Flask holders are clamped to the table of an orbital shaker, which moves level round a 20 mm circle at up to 500 rpm. The holders need a flat top 330 mm square with two M4 threads in each side, 180 mm apart and 12 mm below the top; underneath, four 12 mm posts with M4 threads stand on a 137 mm square about the centre, and a 66 mm splash disc round each post rises to 29.5 mm below the top. Design for 7.5 kg of load, which is 74 N down and 7.5 × 27.4 = 205 N sideways, in air of up to 80 °C, with spills and wiping with detergent and 70% ethanol; the table must come off for cleaning, and 1,500 are built a year.

Whatever the table weighs swings with the load, so I make it of aluminium: about 1 kg, where steel would be about 3 kg. 5052-H32 bends without cracking. The blank is laser-cut from 3 mm sheet, bent on the brake and powder-coated.

All four edges turn down 20 mm. These rims stiffen the plate and give the holders' threads a place, and they end 9.5 mm above the splash discs. The threads are press-in nuts, whose holes come within 3.3 mm of the bend and would distort in folding, so they are drilled afterwards.

The corners stay open, each rim ending 0.3 mm short of its neighbour, which saves welding.

Four countersunk screws hold the table to its posts, so the top stays flat under the holders and comes off from above. The edge overhangs the posts by 96.5 mm. With half the load there, the plate alone sees 37 × 96.5 / (330 × 3² / 6) = 7 MPa.

CAD program (FreeCAD, mm):

```python
"""Table."""

import FreeCAD as App
import Part
from FreeCAD import Vector

HANDS = (-1, 1)
CLEAR = {3: 3.4, 4: 4.5, 5: 5.5, 6: 6.6}  # clearance holes
SINK = {4: 8.96, 5: 11.2}  # heads of ISO 10642
CLINCH = {3: (4.2, 6.3, 1.5), 4: (5.4, 7.9, 2), 5: (6.4, 8.7, 2), 6: (8.7, 11, 4)}  # self-clinching nuts: shank, body, height
PLATE = 3
TABLE, TABLE_RIM, POSTS, CLAMP_HOLES = 330, 20, 137, 180


def square_of(centre, wide, deep):
    return [(centre[0] + i * wide / 2, centre[1] + j * deep / 2) for i in HANDS for j in HANDS]


half, inset = TABLE / 2, 2 * PLATE
HOLDER_SCREWS = [Vector(half, s * CLAMP_HOLES / 2, -12) for s in HANDS]  # M4; they come with a vessel holder


def flange():
    """The rim on the +x side, folded down with an inside radius of PLATE."""
    flat = half - inset
    section = Part.Face(Part.makePolygon([
        Vector(flat, -flat, -PLATE),
        Vector(flat, flat, -PLATE),
        Vector(flat, flat, 0),
        Vector(flat, -flat, 0),
        Vector(flat, -flat, -PLATE),
    ]))
    bend = section.revolve(Vector(flat, 0, -inset), Vector(0, 1, 0), 90)
    wide = flat + PLATE - 0.3
    leg = Part.makeBox(PLATE, 2 * wide, TABLE_RIM - inset, Vector(half - PLATE, -wide, -TABLE_RIM))
    drills = [
        Part.makeCylinder(CLINCH[4][0] / 2, PLATE + 2, screw - Vector(PLATE + 1, 0, 0), Vector(1, 0, 0))
        for screw in HOLDER_SCREWS
    ]
    return bend.fuse(leg.cut(drills))


flat = half - inset
table = Part.makeBox(2 * flat, 2 * flat, PLATE, Vector(-flat, -flat, -PLATE))
rim = flange()
table = table.multiFuse([rim.rotated(Vector(0, 0, 0), Vector(0, 0, 1), turn) for turn in range(0, 360, 90)])
table = table.removeSplitter()

for x, y in square_of((0, 0), POSTS, POSTS):
    table = table.cut(Part.makeCylinder(CLEAR[4] / 2, 12, Vector(x, y, -12)))
    table = table.cut(Part.makeCone(0, SINK[4] / 2, SINK[4] / 2, Vector(x, y, -SINK[4] / 2)))

result = table
Part.show(result)
```
